Please design the long, thin shaft that drives a robot's last axis from a gear behind the elbow. It runs inside a hollow shaft with a 25.6 mm bore.

Positions from its rear end, in mm:
- 0 to 7: ball bearing, 20 mm bore, in which the shaft must float endwise
- 10 to 24: spur wheel, 20 mm bore, 6 mm key
- 169 and 1,220: centres of two needle bushes without inner rings, for a 20 mm shaft
- 1,364.5 to 1,372.5: ball bearing, 20 mm bore, which locates the shaft
- 1,379 to 1,391: mitre gear, 20 mm bore, 6 mm key; spacers between it and the bearing set the mesh

Both gears must stay put endwise. Speed reaches 1,810 rpm and torque 17.4 N m, both ways. It runs in grease. Quantity: 1,000 a year.

Needles run straight on the surface, so it must be hard and ground all along. Bought 20 mm hardened shafting already is, and is cut to 1,390 mm.

Left plain, the shaft is not sure to float in the rear bearing. Such shafting is ground to h6, 19.987 to 20.000 mm, and the bearing's bore is 19.990 to 20.000 mm, so the two can bind by up to 0.010 mm. The rear 8.7 mm, up to the first groove, is therefore ground down to 19.980 to 19.988 mm, which leaves 0.002 to 0.020 mm of play. The model has the middle of that, 19.984 mm.

Speed is the limit, not strength. Between the bushes the free span is 1,051 mm, and a 20 mm steel shaft on simple supports whirls there near 2,190 rpm, above the 1,810 rpm asked.

One nominal diameter throughout leaves no shoulders, so circlip grooves do that work: one on each side of the spur wheel and one behind the front bearing. An M6 thread in the front end takes a screw that clamps gear, spacers and bearing against that third ring. The shaft stops 1 mm short of the gear's face so that the clamp bears on the gear. The grooves are plunge-ground to 19 mm, as the steel is hard; torsion there is 13 MPa. Two round-ended keyseats, 3.5 mm deep, drive the gears.

The model, in CadQuery:

```python
"""Inner shaft."""

import math
import cadquery as cq

FOREARM = 1300
MOTOR_SHOULDER = 6
KEY_WIDTH, KEY_HEIGHT, KEY_SEAT = 6, 6, 3.5  # DIN 6885 A; seat: depth in the shaft
WRIST_MOTOR_X = -130
MOTOR_PLATE = 22
WRIST_WHEEL_WIDTH = 14
TWIST_PINION_START = 18
INNER_SHAFT = 20
REAR_RELIEF = 0.016  # ground off the rear end's diameter, to 19.980 to 19.988, so that the shaft floats in its bearing
INNER_BEARING_WIDTH = 7
SUPPORT_RING_WIDTH = 2
PILOT_BEARING_WIDTH, PILOT_RINGS = 8, 3  # 16004
CLIP_BORE, CLIP_WIDTH = 19, 1.2
CLIP_PLAY = 0.1
END_WASHER_WIDTH = 3
END_SCREW_M, END_SCREW_LENGTH, END_SCREW_PITCH = 6, 16, 1
END_GAP = 1  # gap: the shaft ends short of the gear's face
INNER_SEAT_DEPTH = INNER_BEARING_WIDTH + 1  # the shaft may lie 1.8 further back
SMALL_MITRE = (3, 20, 10)
SMALL_MITRE_BACK = 37.5


def mitre_face(module, teeth, width):
    """Distance of a mitre gear's front face from its apex."""
    pitch, slant = module * teeth / 2, module / math.sqrt(2)
    inner = 1 - width / (pitch * math.sqrt(2))
    return inner * (pitch + 1.25 * slant)


CASE_FLOOR = WRIST_MOTOR_X + MOTOR_PLATE
TWIST_WHEEL_X = WRIST_MOTOR_X + MOTOR_SHOULDER + TWIST_PINION_START
MITRE_FACE = mitre_face(*SMALL_MITRE)  # this and the next two are measured back from the wrist centre
PILOT_FROM = SMALL_MITRE_BACK + PILOT_RINGS * SUPPORT_RING_WIDTH
PILOT_TO = PILOT_FROM + PILOT_BEARING_WIDTH
INNER_FROM, INNER_TO = CASE_FLOOR - INNER_SEAT_DEPTH, FOREARM - round(MITRE_FACE) - END_GAP
INNER_LENGTH = INNER_TO - INNER_FROM
KEY_LENGTH, SHORT_KEY = 12, 10
INNER_KEYS = {TWIST_WHEEL_X + 1 - INNER_FROM: KEY_LENGTH, INNER_LENGTH - SHORT_KEY - 1: SHORT_KEY}
GROOVE_WIDTH = CLIP_WIDTH + CLIP_PLAY
INNER_GROOVES = [  # lower side of each clip's groove
    TWIST_WHEEL_X - INNER_FROM - GROOVE_WIDTH,
    TWIST_WHEEL_X + WRIST_WHEEL_WIDTH - INNER_FROM,
    FOREARM - PILOT_TO - INNER_FROM - GROOVE_WIDTH,
]

rear_end = INNER_GROOVES[0] + GROOVE_WIDTH / 2  # the step falls within the first groove
piece = (
    cq.Workplane("XY")
    .circle((INNER_SHAFT - REAR_RELIEF) / 2)
    .extrude(rear_end)
    .faces(">Z")
    .workplane()
    .circle(INNER_SHAFT / 2)
    .extrude(INNER_LENGTH - rear_end)
    .faces("<Z or >Z")
    .edges()
    .chamfer(0.5)
)

for z, length in INNER_KEYS.items():
    keyseat = (
        cq.Workplane("YZ", origin=(INNER_SHAFT / 2 - KEY_SEAT, 0, z + length / 2))
        .slot2D(length, KEY_WIDTH, 90)
        .extrude(KEY_HEIGHT)
    )
    piece = piece.cut(keyseat)

for z in INNER_GROOVES:
    groove = (
        cq.Workplane("XY", origin=(0, 0, z))
        .circle(INNER_SHAFT / 2 + 1)
        .circle(CLIP_BORE / 2)
        .extrude(GROOVE_WIDTH)
    )
    piece = piece.cut(groove)

# the tapped hole runs three and a half pitches past the screw's tip
result = (
    piece.faces(">Z")
    .workplane(origin=(0, 0, 0))
    .hole(END_SCREW_M, END_SCREW_LENGTH - END_WASHER_WIDTH + 3.5 * END_SCREW_PITCH)
)
```
